Roof of a palm-sized toy drone, over its electronics and under its rotors. It is the face that the buyer sees. Datum: floor z 0, body's middle x = y = 0, nose toward -y, mm.
- It sits on the body at z 16, and behind y 15.5 on a tail wall that ends at z 19.8. Four arms leave the body at its corners.
- Screws of 1.4 come from below: at (±7.2, -20.4), from z 16.95 to 20, and at (±7.3, 18.8), from z 18.6 to 22. The tail pair also clamps the flight board, whose top lies at z 18.6, against the roof's bosses.
- Propellers of 40 diameter turn at (±26.5, ±25.5), lowest edge z 26.6.
- A video board of 0.9 W lies at y 0.8 to 16.8, its chip's top at z 22.3. It needs air.
- A heat sheet, 17 x 26 x 0.3, is glued under the roof at (0, 4, 23.7), with two 1.5 holes 22 apart along y.
- A light strip at the nose needs an opening 17 wide and 3.3 high from z 16.
- A switch fork, 4.3 x 1.9, passes the tail at z 20.45 and slides 1 each way.

The blades sweep over the body's corners, so the crown stops at about z 25.1 and leaves at least 1.5 mm of air. Inside, a 0.95 mm wall still clears the chip and its heat sheet. That wall is near the least that fills. ABS from a polished cavity gives the gloss without paint.

Two vents a side, 4.7 x 2.4 mm, let air in at the video board's front end and just ahead of it. The mould's halves meet in them on a plane leaning 3 degrees, so they need no slides. The skirt is cut away over the arms with 0.15 mm of clearance, and round the tail wall.

All four screws come from below into bosses with 1.1 mm pilots, so no head shows on top. They bite 3.0 mm at the nose and 3.4 at the tail. Two pegs, 1.3 mm at the root, locate the heat sheet while its glue sets. The notch at the tail gives the switch fork 0.4 mm to spare at each end of its travel.

The part in FreeCAD (millimetres):

```python
"""Canopy."""

import math
import FreeCAD as App
import Part
from FreeCAD import Vector

MOTOR_X, MOTOR_Y = 26.5, 25.5
SEAM = 16  # where the lower shell meets frame and canopy
WALL = 0.95
DRAFT = 0.6
LEAN = math.tan(math.radians(DRAFT))
SHUT_DRAFT = 3  # where the mould's halves slide shut on each other in a window
SHUT_LEAN = math.tan(math.radians(SHUT_DRAFT))
CANOPY = [(SEAM, -29.6, 10.3, 13.1, 11.5, 24.7, 1.4, 3), (20.5, -29.2, 10.1, 12.2, 10.9, 24.4, 1.4, 3.2), (25.5, -28.8, 9.3, 9.2, 8.3, 23.2, 1.7, 4.5)]
WAIST_Y, TAIL_BULGE = -1, 0.4
CREASE_R = 0.7
ROOF = [(-31, 19.9, 0.2), (-24, 22.6, 0.6), (-17, 24, 1), (-9, 24.7, 1.2), (0, 25, 1.3), (9, 25.1, 1.3), (16, 25, 1.2), (21, 24.5, 1.3), (26, 22.8, 1.5)]
ROOF_SPAN = 10
TAIL_EDGE, TAIL_FROM = 19.8, 15.5  # behind the rear arms the canopy ends on the frame's tail wall
VENT_Y, VENT_LONG, VENT_SILL, VENT_HEAD, VENT_X = (2.7, -2.9), 4.7, 20.1, 22.5, 11.3
STRIP_W, STRIP_H = 17, 3.3
STRIP_BACK = -27.05
ARM_ANGLE = 39
ARM = [(0, 17.7, (1.3, 1.6), (2.2, 2.3), (1.5, 1.5)), (28, 20.4, (3.4, 3.3), (6.5, 4.6), (5.6, 3.8))]
ARM_CREASE = 16.8
ARM_END_X = 9.4
SCREW_D = 1.4
PILOT = 1.1
BOSS_D = 3
SHORT_SCREW, LONG_SCREW = 4, 6
DECK_TOP = SEAM + WALL
BOARD_Y = (-18.4, 21.7)
BOARD_Z = 17.8
BOARD_T = 0.8
BOARD_TOP = BOARD_Z + BOARD_T
TAIL_SCREWS = [(side * 7.3, 18.8) for side in (-1, 1)]  # these also clamp the flight board, on which their bosses stand
NOSE_SCREWS = [(side * 7.2, -20.4) for side in (-1, 1)]
SWITCH_W = 3.7
SWITCH_TRAVEL = 2
LEVER_MID = BOARD_TOP + SWITCH_W / 2
KNOB_Y = 25.2
FORK_W = 4.3
FORK_H = 1.9
LEVER_HEAD = LEVER_MID + FORK_H / 2 + 0.3  # the fork's window in frame and canopy
SPREADER_T = 0.3
SPREADER_PLACE = App.Placement(Vector(0, 4, 23.7), App.Rotation(Vector(1, 0, 0), 0.5))
PEG_D = 1.3
PEG_PITCH = 22


def polygon(points):
    return Part.makePolygon(points + points[:1])


def block(xs, ys, zs, taper=0):
    """A block between these limits that stands on zs[0] and narrows by taper degrees toward zs[1]."""
    if not taper:
        return Part.makeBox(xs[1] - xs[0], ys[1] - ys[0], zs[1] - zs[0], Vector(xs[0], ys[0], zs[0]))
    less = abs(zs[1] - zs[0]) * math.tan(math.radians(taper))
    wires = []
    for z, d in ((zs[0], 0), (zs[1], less)):
        wires.append(polygon([Vector(xs[0] + d, ys[0] + d, z), Vector(xs[1] - d, ys[0] + d, z),
                              Vector(xs[1] - d, ys[1] - d, z), Vector(xs[0] + d, ys[1] - d, z)]))
    return Part.makeLoft(wires, True, True)


def post(at, d, zs, taper):
    """A round post of diameter d at zs[0] that narrows by taper degrees toward zs[1]."""
    high = abs(zs[1] - zs[0])
    return Part.makeCone(d / 2, d / 2 - high * math.tan(math.radians(taper)), high, Vector(*at, zs[0]), Vector(0, 0, zs[1] - zs[0]))


def pilot(at, mouth, floor):
    """A tapping screw's hole with its lead-in and its draft."""
    lead = mouth + 0.25
    flare = (floor - lead) * LEAN / 2
    lead_in = Part.makeCone(SCREW_D / 2 + 0.05, PILOT / 2 + flare, lead - mouth, Vector(*at, mouth))
    return lead_in.fuse(Part.makeCone(PILOT / 2 + flare, PILOT / 2 - flare, floor - lead, Vector(*at, lead)))


def sides(*shapes):
    return [copy for shape in shapes for copy in (shape, shape.mirror(Vector(0, 0, 0), Vector(1, 0, 0)))]


def corners(*shapes):
    return [copy for shape in sides(*shapes) for copy in (shape, shape.mirror(Vector(0, 0, 0), Vector(0, 1, 0)))]


def slant(rows, k, column):
    """How much more than its thickness a wall measures along that column, where it leans."""
    a, b = rows[max(k - 1, 0)], rows[min(k + 1, len(rows) - 1)]
    return math.hypot(1, (b[column] - a[column]) / (b[0] - a[0]))


def plan(rows, k, inset):
    """The body's outline at one height: a flat nose, bowed flanks and a bowed tail."""
    z, nose, nose_w, waist_w, tail_w, tail, nose_r, tail_r = rows[k]
    nose, nose_w, waist_w, tail_w, tail = (size - math.copysign(inset, size) * slant(rows, k, column) for column, size in enumerate((nose, nose_w, waist_w, tail_w, tail), 1))
    nose_r, tail_r = nose_r - inset, tail_r - inset

    def flip(p):
        return Vector(-p.x, p.y, p.z)

    def touch(circle, centre):
        """Where a rounding about this centre runs into the circle around it."""
        return circle.Center + (centre - circle.Center).normalize() * circle.Radius

    def middle(centre, r, a, b):
        return centre + (a + b - centre * 2).normalize() * r

    waist, end = Vector(waist_w, WAIST_Y, z), Vector(0, tail + TAIL_BULGE, z)
    flank = Part.Circle(Vector(nose_w, nose, z), waist, Vector(tail_w, tail, z))
    stern = Part.Circle(Vector(tail_w, tail, z), end, Vector(-tail_w, tail, z))

    # rounding between nose and flank
    y = nose + nose_r
    x = flank.Center.x + math.sqrt((flank.Radius - nose_r) ** 2 - (y - flank.Center.y) ** 2)
    centre = Vector(x, y, z)
    n1, n3 = Vector(x, nose, z), touch(flank, centre)
    n2 = middle(centre, nose_r, n1, n3)

    # rounding between flank and tail
    r1, r2 = flank.Radius - tail_r, stern.Radius - tail_r
    across = stern.Center - flank.Center
    d = across.Length
    along = (r1 ** 2 - r2 ** 2 + d ** 2) / (2 * d)
    off = math.sqrt(r1 ** 2 - along ** 2)
    centre = flank.Center + across * (along / d) + Vector(-across.y, across.x, 0) * (off / d)
    t1, t3 = touch(flank, centre), touch(stern, centre)
    t2 = middle(centre, tail_r, t1, t3)

    curves = [
        Part.LineSegment(flip(n1), n1),
        Part.Arc(n1, n2, n3),
        Part.Arc(n3, waist, t1),
        Part.Arc(t1, t2, t3),
        Part.Arc(t3, end, flip(t3)),
        Part.Arc(flip(t3), flip(t2), flip(t1)),
        Part.Arc(flip(t1), flip(waist), flip(n3)),
        Part.Arc(flip(n3), flip(n2), flip(n1)),
    ]
    return Part.Wire([curve.toShape() for curve in curves])


def hood(inset=0):
    """The upper body, or what lies that far inside its skin."""
    sections = []
    for k, (y, crown, fall) in enumerate(ROOF):
        top, wide = crown - inset * slant(ROOF, k, 1), 1.5 * ROOF_SPAN
        eaves = top - fall * (wide / ROOF_SPAN) ** 2
        left, right = Vector(-wide, y, eaves), Vector(wide, y, eaves)
        low_left, low_right = Vector(-wide, y, SEAM - 2), Vector(wide, y, SEAM - 2)
        sections.append(Part.Wire([
            Part.Arc(left, Vector(0, y, top), right).toShape(),
            Part.makeLine(right, low_right),
            Part.makeLine(low_right, low_left),
            Part.makeLine(low_left, left),
        ]))
    roof = Part.makeLoft(sections, True, False, False, 8)
    body = Part.makeLoft([plan(CANOPY, k, inset) for k in range(len(CANOPY))], True, False, False, 8)
    body = body.common(roof).Solids[0]
    if not inset:
        top_face = max(body.Faces, key=lambda f: f.CenterOfMass.z)
        body = body.makeFillet(CREASE_R, top_face.Edges)
    return body


def on_arm(s, n=0, z=0):
    """The point s along the rear left arm from its motor, n toward the waist."""
    c, si = math.cos(math.radians(ARM_ANGLE)), math.sin(math.radians(ARM_ANGLE))
    return Vector(MOTOR_X - s * c + n * si, MOTOR_Y - s * si - n * c, z)


def upper_arm(inset=0):
    """The arm above the seam: a flat top, two shoulders and two short flanks. A room or notch reaches below the seam."""
    wires = []
    for s, top, (top_a, top_b), (seam_a, seam_b), _ in ARM:
        low, flare, knee = SEAM - bool(inset), 0.04, 0.42 * inset
        profile = [(seam_a - inset + flare * (SEAM - low), low), (seam_a - inset - flare * (ARM_CREASE - knee - SEAM), ARM_CREASE - knee), (top_a - knee, top - inset),
                   (knee - top_b, top - inset), (inset - seam_b + flare * (ARM_CREASE - knee - SEAM), ARM_CREASE - knee), (inset - seam_b - flare * (SEAM - low), low)]
        wires.append(polygon([on_arm(s, n, z) for n, z in profile]))
    return Part.makeLoft(wires, True, True)


def outboard(shape):
    """What of an arm lies outside the flight board. Its mouth leans, for the mould's halves shut there."""
    low, high = SEAM - 6, SEAM + 14
    profile = polygon([Vector(ARM_END_X + (low - SEAM) * SHUT_LEAN, -10, low), Vector(60, -10, low),
                       Vector(60, -10, high), Vector(ARM_END_X + (high - SEAM) * SHUT_LEAN, -10, high)])
    return shape.common(Part.Face(profile).extrude(Vector(0, 70, 0)))


def lever_notch(zs):
    half = (FORK_W + SWITCH_TRAVEL) / 2 + 0.4
    return block((-half, half), (BOARD_Y[1], KNOB_Y + 2), zs)


def skirt_notches():
    """Where the canopy's skirt is cut away over the arms and round the tail."""
    return [*corners(outboard(upper_arm(-0.15))), block((-20, 20), (TAIL_FROM - 1.5, 40), (TAIL_EDGE, SEAM - 1), -SHUT_DRAFT)]


def end_notches():
    """The canopy's notches for the switch's knob and for the light strip."""
    return [lever_notch((SEAM, LEVER_HEAD)), block((-STRIP_W / 2, STRIP_W / 2), (-32, STRIP_BACK), (SEAM - 1, SEAM + STRIP_H), DRAFT)]


def vent_side(y, outer):
    """What the mould's outer or inner half clears at a vent. They meet on a plane that leans in toward the roof."""
    start = y - VENT_LONG / 2

    def shut(z):
        return Vector(VENT_X - (z - VENT_SILL) * SHUT_LEAN, start, z)

    (low, high), x = ((VENT_SILL, CANOPY[-1][0]), VENT_X + 3) if outer else ((SEAM, VENT_HEAD), VENT_X - 3)
    profile = polygon([shut(low), shut(high), Vector(x, start, high), Vector(x, start, low)])
    return Part.Face(profile).extrude(Vector(0, VENT_LONG, 0))


def make_canopy():
    canopy = hood().cut(hood(WALL))
    for notch in [*skirt_notches(), *end_notches()]:
        canopy = canopy.cut(notch)
    for outer in (True, False):
        for vent in sides(*[vent_side(y, outer) for y in VENT_Y]):
            canopy = canopy.cut(vent)
    for side in (-1, 1):  # pegs locate the heat spreader
        peg = SPREADER_PLACE.multVec(Vector(0, side * PEG_PITCH / 2, 0))
        canopy = canopy.fuse(post((peg.x, peg.y), PEG_D, (peg.z + WALL * 0.8, peg.z - 2 * SPREADER_T), 2))
    room = hood(WALL / 2)
    for places, foot, floor in ((TAIL_SCREWS, BOARD_TOP, SEAM + LONG_SCREW + 0.7), (NOSE_SCREWS, DECK_TOP, SEAM + SHORT_SCREW + 1.8)):
        for at in places:
            canopy = canopy.fuse(post(at, BOSS_D - 0.1, (foot, CANOPY[-1][0]), -DRAFT).common(room))
            canopy = canopy.cut(pilot(at, foot, floor))
    return canopy.removeSplitter()


result = make_canopy()
Part.show(result)
```
